A removable battery pack needs a pressure-proof tube for dives to 300 m, where the sea presses with 3.0 MPa. The pack is 159 mm long and 78.1 mm across its rubber ribs, and it slides out often. At each end a flange enters with a spigot of 80.4 mm, 26 mm long, and foam on the spigot's end takes 4.5 mm more when squeezed against the pack. The spigot carries two 3 mm O-rings, 13.5 and 20.5 mm from the tube's end, in grooves with a root of 75.7 mm. Two opposite M3 screws enter each flange radially, 4 mm from the tube's end, and the rings must pass their holes undamaged. Lined straps grip the outside at 89 mm. Eighty are needed a year.

The length adds up directly: 159 mm of pack, two 26 mm spigots and two 4.5 mm pads make 220 mm. Drawn 6061 tube, 89 mm outside with a 79 mm bore, gives the pack 0.9 mm of play and needs no machining in the middle. Its 5 mm wall would buckle at about 2 x 69,000 / 0.89 x (5/84)³ = 33 MPa, far above 3.0.

A drawn bore isn't true enough for O-rings, so both ends are bored to 80.5 mm for 27 mm, with a taper back to the raw bore. That squeezes the rings by 20%.

The first 7 mm open to 81.9 mm. The fitted rings measure 81.7 mm there, so they pass the screw holes without touching and are squeezed only on the taper behind. This mouth is the thinnest place, 3.55 mm. The flange presses on it with about 19 kN, or 23 MPa. Anodising protects the bores from wear and salt.

CAD program (build123d, mm):

```python
"""Battery tube."""

from build123d import *

CLEAR = {2: 2.4, 2.5: 2.9, 3: 3.4, 4: 4.5, 5: 5.5, 6: 6.6, 8: 9}
LEAD_IN = 0.5
SKIM = 1.5
BATTERY_LENGTH = 220
BATTERY_OD = 89
BATTERY_BORE = 79
SPIGOT = 26
LOCK_AT = 5
MOUTH = 9
DOWN = (Align.CENTER, Align.CENTER, Align.MAX)
SIDES = (1, -1)


def frame(origin, z, x=None):
    """A place by its origin and the way its z axis points."""
    return Location(Plane(origin=origin, x_dir=x, z_dir=z))


def outline(corners, plane=Plane.XY):
    """A sketch from corners (x, y) or (x, y, radius)."""
    turn = sum(a[0] * b[1] - a[1] * b[0] for a, b in zip(corners, corners[1:] + corners[:1]))
    with BuildSketch() as sketch:
        Polygon(*[c[:2] for c in (corners if turn > 0 else corners[::-1])], align=None)
        for x, y, r in (c for c in corners if len(c) > 2 and c[2]):
            fillet(sketch.vertices().sort_by_distance((x, y, 0))[0], r)
    return plane * sketch.sketch


def turned(profile, mode=Mode.ADD):
    """Revolves a profile of (radius, z) corners about z."""
    revolve(outline(profile, Plane.XZ), Axis.Z, mode=mode)


def holes(diameter, depth, places, z=0):
    """Holes that run down from each place: a point (x, y) at height z, or a Location."""
    with Locations(*[p if isinstance(p, Location) else (*p, z) for p in places]):
        Cylinder(diameter / 2, depth, align=DOWN, mode=Mode.SUBTRACT)


od = BATTERY_OD
bore = BATTERY_BORE
length = BATTERY_LENGTH

r, seal = bore / 2, (bore + SKIM) / 2
mouth = [(od / 2, LEAD_IN), (od / 2 - LEAD_IN, 0), (seal + 0.7, 0), (seal + 0.7, MOUTH - 2), (seal, MOUTH), (seal, SPIGOT + 1), (r, SPIGOT + 3)]
with BuildPart() as shell:
    turned(mouth + [(x, length - z) for x, z in reversed(mouth)])
    holes(CLEAR[3], od / 2 - r, [frame((s * od / 2, 0, z), (s, 0, 0)) for s in SIDES for z in (LOCK_AT - 1, length - LOCK_AT + 1)])

result = shell.part
```
